Each drive wheel of an indoor robot is sprung on two straight guides, and this is one of them. A sealed ball bushing with a 16 mm bore, 70 mm long, runs along it by about 17 mm each way.

Both ends stand in flat-bottomed seats, 16.02 mm across and 9.2 mm deep on the axis. The seats' floors are 150 mm apart. Each floor is 4 mm thick and has a central 6.6 mm hole, reached from outside. The guide also has to tie the two end blocks together against the wheel spring, about 52 N at rest.

Worst case: half of a 100 kg robot, 490 N, on a tyre 46 mm to one side of the guides. Shared by two, that bends each with about 11 N m.

Floors are dusty. We build 1,000 robots a year with four guides each.

Steel balls run directly on this rod, so its surface must be hard, smooth and true to size. I cut it from hardened and ground 16 mm h6 shafting, which is bought ready for ball bushings. Only the ends need work.

Bending is mild: 11,300 N mm / 402 mm³ = 28 MPa. The bushing sets the diameter, not strength.

The rod is faced to 150 mm, so both ends sit on the floors of their seats and set the distance between the blocks. Each end has an M6 thread, 15 mm deep, in the soft core. An M6 × 16 screw through the 4 mm floor engages 12 mm, or two diameters. It pulls the block on and takes the spring's force.

A 1 mm chamfer at both ends leads the rod into its seat and past the bushing's seals and balls without damage. The two ends are alike, so it can't be fitted wrongly.

The part in FreeCAD (millimetres):

```python
"""Guide rod."""

import FreeCAD as App
import Part
from FreeCAD import Vector

PITCH = {3: 0.5, 4: 0.7, 5: 0.8, 6: 1, 8: 1.25}  # ISO 261 coarse
TAP_DRILL = {3: 2.5, 4: 3.3, 5: 4.2, 6: 5, 8: 6.8}
LEAD_IN = 0.5
POST_THREAD = (6, 15)
GUIDE_D = 16
GUIDE_L = 150
GUIDE_CHAMFER = 1


def blind(point, direction, d, depth):
    """A drilled hole from this point, with the drill's point."""
    drill = Part.makeCylinder(d / 2, depth, point, direction)
    tip = Part.makeCone(d / 2, 0, 0.3 * d, point + direction * depth, direction)
    return drill.fuse(tip)


def tapped(point, direction, d, depth):
    """A blind thread, drilled three pitches deeper."""
    drill = blind(point, direction, TAP_DRILL[d], depth + 3 * PITCH[d])
    return drill.fuse(Part.makeCylinder(d / 2, depth, point, direction))


def tapped_bar(d, length, thread, depth, edge=LEAD_IN):
    """A round bar on z = 0, chamfered and tapped at both ends."""
    bar = Part.makeCylinder(d / 2, length)
    rims = [e for e in bar.Edges if isinstance(e.Curve, Part.Circle)]
    bar = bar.makeChamfer(edge, rims)
    for point, direction in (
        (Vector(0, 0, length), Vector(0, 0, -1)),
        (Vector(0, 0, 0), Vector(0, 0, 1)),
    ):
        bar = bar.cut(tapped(point, direction, thread, depth))
    return bar.removeSplitter()


rod = tapped_bar(GUIDE_D, GUIDE_L, *POST_THREAD, GUIDE_CHAMFER)

result = rod
Part.show(result)
```
